- Links a printer's carriage to the belt that lifts it. Datum: on the carriage plate's rear face, midway between its two guide blocks; x sideways, y rearward, z up, mm.
- Carriage plate: countersunk M5 holes at x 66.9, z ±28, screwed from the front.
- Belt: 15 wide, vertical, middle at y 68, smooth back at x 62.1 facing away from the mast.
- Bought toothed clamp on the belt's other side: 36 wide, 65 high, M4 threads on 26 × 44. Its height is open.
- With the carriage just touching its top stop, a rubber buffer 15 long, the belt tensioner hangs down to z 36. Keep 10 clear.
- Pull: up to 340 N either way along the belt.
- 300 a year.

A flat plate on edge suits this load, since the belt pulls in its plane. 340 N at 68 mm makes 23 N m. Over a foot 70 mm high and 9.53 mm thick that is 3 MPa, and the two M5 screws, 56 mm apart, see about 410 N. The thickness is there for their threads in the edge.

The plate's flat face lies on the belt's back, and the toothed clamp is drawn against it by four M4 screws through 4.5 mm holes.

A straight arm 70 mm high would end 1 mm below the tensioner at the top stop. I crank the outer end down by 10 mm, which leaves 11 mm, so the buffer can give before the arm touches. The crank runs between 18 and 36 mm from the carriage, short of the clamp.

It is laser-cut from 6061 plate. The seating edge is milled and tapped, the face drilled in a jig, and the arm anodised.

The part in FreeCAD (millimetres):

```python
"""Belt arm. Here x runs rearward, y up and z sideways (the brief's y, z and x); the origin is the brief's x 62.1, y 0, z 0."""

import math
import FreeCAD as App
import Part
from FreeCAD import Vector

PLATE = 9.53
PITCH = {3: 0.5, 4: 0.7, 5: 0.8, 6: 1, 8: 1.25}  # ISO metric coarse
TAP_DRILL = {3: 2.5, 4: 3.3, 5: 4.2, 6: 5, 8: 6.8}
CLEAR = {3: 3.4, 4: 4.5, 5: 5.5, 6: 6.6, 8: 9}
MAST_CELL = 40
MAST_X = -140
MAST_Y = 70
MAST_NEAR = MAST_Y - MAST_CELL
RAIL_15 = dict(w=15, h=15, waist=11, pitch=60, hole=4.5, head=7.5, sink=5.3, top=28, gap=4.3, block_w=34, block_l=61.4, steel_l=39.4, holes=26, thread=4, deep=5)
CARRIAGE = Vector(MAST_X, MAST_NEAR - RAIL_15["top"], 1865)
BELT_Y = MAST_Y - CARRIAGE.y
BELT_ARM_H, BELT_ARM_SCREW_Z, CLAMP_SIZE, CLAMP_HOLES = 70, 28, (10, 36, 65), (26, 44)
CLAMP_Z, BELT_ARM_KNEE = -10, 36  # the arm is cranked down, so that the top buffer has its whole stroke
RIGHT = Vector(1, 0, 0)
BOTH = (-1, 1)


def grid(a, b):
    """The four corners of a pattern a by b."""
    return [(i * a / 2, j * b / 2) for i in BOTH for j in BOTH]


def drill_point(d):
    return d / 2 / math.tan(math.radians(59))


def tapped(d, depth, place, way):
    """A blind thread, with the tap drill three pitches deeper."""
    core, floor = TAP_DRILL[d], depth + 3 * PITCH[d]
    thread = Part.makeCylinder(d / 2, depth, place, way)
    drill = Part.makeCylinder(core / 2, floor, place, way)
    point = Part.makeCone(core / 2, 0, drill_point(core), place + way * floor, way)
    return thread.fuse([drill, point]).removeSplitter()


end, half = BELT_Y + CLAMP_SIZE[1] / 2, BELT_ARM_H / 2
points = [(0, -half), (BELT_ARM_KNEE / 2, -half), (BELT_ARM_KNEE, CLAMP_Z - half), (end, CLAMP_Z - half),
          (end, CLAMP_Z + half), (BELT_ARM_KNEE, CLAMP_Z + half), (BELT_ARM_KNEE / 2, half), (0, half)]
outline = Part.makePolygon([Vector(x, y, 0) for x, y in points + points[:1]])
arm = Part.Face(outline).extrude(Vector(0, 0, PLATE))

# every upright corner is rounded, except the two at x 0
corners = [e for e in arm.Edges if e.BoundBox.ZLength > PLATE / 2 and e.CenterOfMass.x > 1]
arm = arm.makeFillet(4, corners)

holes = [Part.makeCylinder(CLEAR[4] / 2, PLATE + 2, Vector(BELT_Y + y, CLAMP_Z + z, -1)) for y, z in grid(*CLAMP_HOLES)]
holes += [tapped(5, 12.5, Vector(0, s * BELT_ARM_SCREW_Z, PLATE / 2), RIGHT) for s in BOTH]
for hole in holes:
    arm = arm.cut(hole)

result = arm
Part.show(result)
```
